Beside each memory bank on a server board stand two posts. This part ties their tops together and guards the front of the bank against knocks while the board is slid into its chassis.

Datum: y from the chassis's front edge, z from the board's middle line.

- Posts: 5 mm hexagons with M3 threads, 15 mm above the board, at (y, z) = (166, 102.5) and (235, 89.6).
- Between them, at that height, a heat sink reaches z = 85.5 and memory ejectors begin at z = 93.7. An air baffle stands behind y = 243.
- The ejectors' front ends are at y = 177.8 and need 12 mm to swing out.
- The guard has to span z = 25 to 175, and take 10 N from the front at either end.
- The other bank is a mirror image, and one part should serve both.
- 60,000 a year.

A flat part can be turned over to serve the mirrored side, so there are no bends. It is pierced and blanked from 1.0 mm galvanised steel in one simple tool.

The guard is a bar 6 mm wide at y = 153 to 159, from z = 22 to 178. That leaves 18.8 mm for the ejectors, except round the first post, where it leaves 12.3 mm. A knock from the front loads the bar across its width, where flat sheet is stiff: 10 N on a free end about 60 mm long gives 10 x 60 / 6 mm³ = 100 MPa.

Round the first post the bar widens to 12.5 mm, which gives the screw hole a full edge. From there an arm runs back to the second post. It is 6.4 mm wide and passes between heat sink and ejectors with 0.9 mm a side. It ends at y = 239, ahead of the baffle. Both holes are 3.2 mm, for M3 screws.

The ejectors decide where the first post can stand. With the post at y = 166, the widened bar would reach back to y = 171.5 and leave the nearest ejectors 6.3 mm of the 12 mm they need. Trimming it won't do, since the screw hole itself would reach y = 167.6. So the board's designer is asked to move the first post of each bank 6 mm forward, to y = 160. This part is drawn for the post there: the widened part ends at y = 165.5 and leaves 12.3 mm. It doesn't fit a post at y = 166, so the tool has to wait until the move is agreed.

The part in FreeCAD (millimetres):

```python
"""Board brace."""

import FreeCAD as App
import Part
from FreeCAD import Vector

T = 1
BRACE_SCREWS = [(160, 102.5), (235, 89.6)]  # z from the board's middle line; the first post is drawn 6 mm forward, clear of the ejectors, and the board has to follow
M3_HOLE = 3.2

z = BRACE_SCREWS[1][1]

# corners (y, z, radius)
outline = [
    (153, 22, 1), (159, 22, 1), (159, 82, 2), (164, z - 3.2, 2), (239, z - 3.2, 3), (239, z + 3.2, 3),
    (165.5, z + 3.2, 1), (165.5, 119, 2), (159, 123, 2), (159, 178, 1), (153, 178, 1),
]

points = [Vector(-T / 2, c[0], c[1]) for c in outline]
brace = Part.Face(Part.makePolygon(points + points[:1])).extrude(Vector(T, 0, 0))

for r in (1, 2, 3):
    spots = [Vector(0, c[0], c[1]) for c in outline if c[2] == r]
    edges = [e for e in brace.Edges if any((e.CenterOfMass - s).Length < 1e-3 for s in spots)]
    brace = brace.makeFillet(r, edges)

holes = [
    Part.makeCylinder(M3_HOLE / 2, T, Vector(0, c[0], c[1]), Vector(side, 0, 0))
    for c in BRACE_SCREWS
    for side in (-1, 1)
]

result = brace.cut(holes)
Part.show(result)
```
